The canopy closes the battery bay of a hand-launched model glider and is lifted off by hand at every battery change; 3,000 canopies are needed a year. Measured aft from the spinner's tip and up from the firewall's middle, the opening's side view runs through (98, 76), (130, 35), (314, 37) and (362, 118) mm, its lower corners rounded 8 and 22 mm, and the fuselage around it is 82 mm wide and 61 high at 130, 100 and 93 at 240, and 104 and 100 at 355. It carries a 4 × 28 mm peg whose tip lies at (115, 44) and a 14 × 1.5 mm steel plate that meets a magnet flush in the rear face at (345, 89), and pads in the fuselage 297 aft, 36.3 mm each side of centre, are there to keep its rear from shifting sideways.

It must be light, follow the fuselage's lines and find its place without looking. I mould it in foam and paint it. Its edge stands 0.3 mm inside the opening all round, so it doesn't bind.

The peg's hole is drilled in the sloping front face, which leaves about 8 mm of peg to hook under the fuselage. Two keys hang some 10 mm below the rim at 297 mm. Their flanks, 36 mm from the centre, bear on the pads, and their lowest 5 mm slope inward from 35.8 to 31 mm to lead the canopy in.

From 230 to 290 mm it is hollow from below, with 8 mm sides and a 10 mm roof. The keys stand behind that, on solid foam. The hollow's two end walls, 45 and 53 mm high, would drag on the core if they stood upright. They lean 1.5° toward each other, which brings them in by 1.2 and 1.4 mm at the roof.

The steel plate's seat flares at 60° to its axis. That axis leans about 59° from the mould's opening direction, so a straight-sided seat would lock the canopy on its core.

The part in CadQuery (millimetres):

```python
"""Canopy."""

import math
import cadquery as cq

HULL = [(52, 25.5, -25, 26.5, 0, 2, 0), (72, 31, -30, 37, 1, 2.05, 0.08), (95, 36, -34, 48, 3, 2.1, 0.17), (130, 41, -38, 61, 5, 2.2, 0.28),
        (180, 46, -42, 78, 8, 2.25, 0.39), (240, 50, -43, 93, 11, 2.3, 0.47), (300, 52, -42, 100, 13, 2.3, 0.5), (355, 52, -41, 100, 14, 2.35, 0.5),
        (450, 49, -39, 96, 16, 2.4, 0.48), (525, 44, -35, 91, 18, 2.4, 0.44), (600, 39, -30, 85, 20, 2.4, 0.4), (760, 30, -25, 75, 21, 2.4, 0.3),
        (850, 26, -23, 70, 21, 2.4, 0.24), (960, 23, -22, 67, 21, 2.5, 0.15), (1050, 21, -21, 66, 21, 2.7, 0.06), (1100, 20, -20, 61, 20, 2.8, 0.02),
        (1150, 17, -18, 49, 15, 3, 0), (1197, 12.5, -15, 38, 12, 3.2, 0), (1235, 8, -9, 30, 11, 3.3, 0), (1266, 4.5, -3, 24, 11, 3.4, 0)]
HULL_STATIONS = [49, 66, 84, 106, 132, 162, 196, 235, *range(280, 1050, 48), 1092, 1132, 1168, 1200, 1226, 1248, 1266]
DRAFT = 1.5  # of foam
GAP = 0.1
CANOPY_CUT = [(98, 76), (130, 35), (314, 37), (362, 118)]
CANOPY_CORNERS, CANOPY_GAP, CANOPY_WALL = (8, 22), 0.3, 8
CANOPY_ROOM = (230, 290)
CANOPY_KEY, KEY_Y = [(40, 24, 36, 10), (32, 24.2, 35.8, 9.6), (27, 24.4, 31, 9.2)], 297
CANOPY_PEG = (4, 28, 115, 44)  # diameter, length, y of its tip, z
MAGNET_Z = 89
CATCH_PLATE = (14, 1.5)


def tan(degrees):
    return math.tan(math.radians(degrees))


def row_at(rows, x):
    """The row at x, on curves that pass through the given rows and never overshoot them."""
    rates = [[(v - u) / (b[0] - a[0]) for u, v in zip(a, b)] for a, b in zip(rows, rows[1:])]
    slopes = [rates[0], *([2 * p * q / (p + q) if p * q > 0 else 0 for p, q in zip(a, b)] for a, b in zip(rates, rates[1:])), rates[-1]]
    k = min(max(sum(r[0] <= x for r in rows) - 1, 0), len(rows) - 2)
    h = rows[k + 1][0] - rows[k][0]
    t = (x - rows[k][0]) / h
    return [(1 + 2 * t) * (1 - t) ** 2 * a + t * (1 - t) ** 2 * h * p + t * t * (3 - 2 * t) * b + t * t * (t - 1) * h * q
            for a, b, p, q in zip(rows[k], rows[k + 1], slopes[k], slopes[k + 1])]


def hull_curve(y, half, belly, top, waist, full, narrow):
    """The left half of a fuselage section, from belly to top. It leaves the seam with draft."""
    points = []
    for k in range(13):
        c, s = abs(math.cos(math.radians(15 * k - 90))), math.sin(math.radians(15 * k - 90))
        r = (c ** full + abs(s) ** full) ** (-1 / full)
        out = r * c * (1 - narrow * max(r * s, 0) ** 2)
        points.append(cq.Vector(half * out, y, waist + (top - waist if s > 0 else waist - belly) * r * s))
    ways = [cq.Vector(way, 0, tan(DRAFT)) * near.x for way, near in ((1, points[1]), (-1, points[-2]))]
    return cq.Edge.makeSpline(points, tangents=ways, parameters=list(range(13)), scale=False)


def whole_section(*row):
    curve = hull_curve(*row)
    return cq.Wire.assembleEdges([curve, curve.mirror("YZ")])


def canopy_room(gap):
    """The cut for the canopy, seen from the side."""
    room = (
        cq.Workplane("YZ")
        .workplane(offset=-70)
        .polyline([*CANOPY_CUT, (CANOPY_CUT[0][0], CANOPY_CUT[-1][1])])
        .close()
        .offset2D(-gap)
        .extrude(140)
    )
    for (y, z), radius in zip(CANOPY_CUT[1:3], CANOPY_CORNERS):
        room = room.edges(cq.selectors.NearestToPointSelector((0, y, z))).fillet(radius - gap)
    return room


def canopy_hollow():
    """The canopy is hollow from below. The end walls lean toward each other, for draft."""
    (start, end), low, high = CANOPY_ROOM, CANOPY_CUT[1][1], CANOPY_CUT[-1][1]
    sections, lean = [], (high - low) * tan(DRAFT)
    for k in range(6):
        # 1 mm too long at each end, where the drafted walls trim it
        y, half, belly, top, waist, *shape = row_at(HULL, start - 1 + (end - start + 2) * k / 5)
        sections.append(whole_section(y, half - CANOPY_WALL, belly + CANOPY_WALL, top - CANOPY_WALL - 2, waist, *shape))
    walls = (
        cq.Workplane("YZ")
        .workplane(offset=-70)
        .polyline([(start, low), (end, low), (end - lean, high), (start + lean, high)])
        .close()
        .extrude(140)
    )
    return cq.Workplane(obj=cq.Solid.makeLoft(sections)).intersect(walls)


def canopy_skin():
    return cq.Workplane(obj=cq.Solid.makeLoft([whole_section(*row_at(HULL, y)) for y in HULL_STATIONS if 80 < y < 430]))


def catch_seat():
    """On the fuselage's face behind the canopy; it narrows into the canopy."""
    (y0, z0), (y1, z1) = CANOPY_CUT[2:]
    r, t = CATCH_PLATE[0] / 2 + GAP, CATCH_PLATE[1]
    at = cq.Vector(0, y0 + (y1 - y0) * (MAGNET_Z - z0) / (z1 - z0), MAGNET_Z)
    return cq.Workplane(obj=cq.Solid.makeCone(r + t * tan(60), r, t, at, cq.Vector(0, z0 - z1, y1 - y0)))


def canopy_keys():
    """Their slopes lead the canopy in, and their flanks hold it across."""
    sections = []
    for z, inner, outer, length in CANOPY_KEY:
        y0, y1 = KEY_Y - length / 2, KEY_Y + length / 2
        wire = cq.Wire.makePolygon([cq.Vector(x, y, z) for x, y in ((inner, y0), (outer, y0), (outer, y1), (inner, y1))], close=True)
        sections.append(wire.fillet2D(1.5, wire.Vertices()))
    return cq.Workplane(obj=cq.Solid.makeLoft(sections, True)).mirror("YZ", union=True)


def peg_hole():
    """A drilled hole with its point."""
    d, depth, y, z = CANOPY_PEG
    r = (d + GAP) / 2
    return (
        cq.Workplane("XY", origin=(0, y, z))
        .polyline([(0, -0.5), (r, -0.5), (r, depth), (0, depth + r / tan(59))])
        .close()
        .revolve(360, (0, 0, 0), (0, 1, 0))
    )


result = (
    canopy_skin()
    .cut(canopy_hollow())
    .intersect(canopy_room(CANOPY_GAP))
    .union(canopy_keys())
    .cut(catch_seat())
    .cut(peg_hole())
)
```
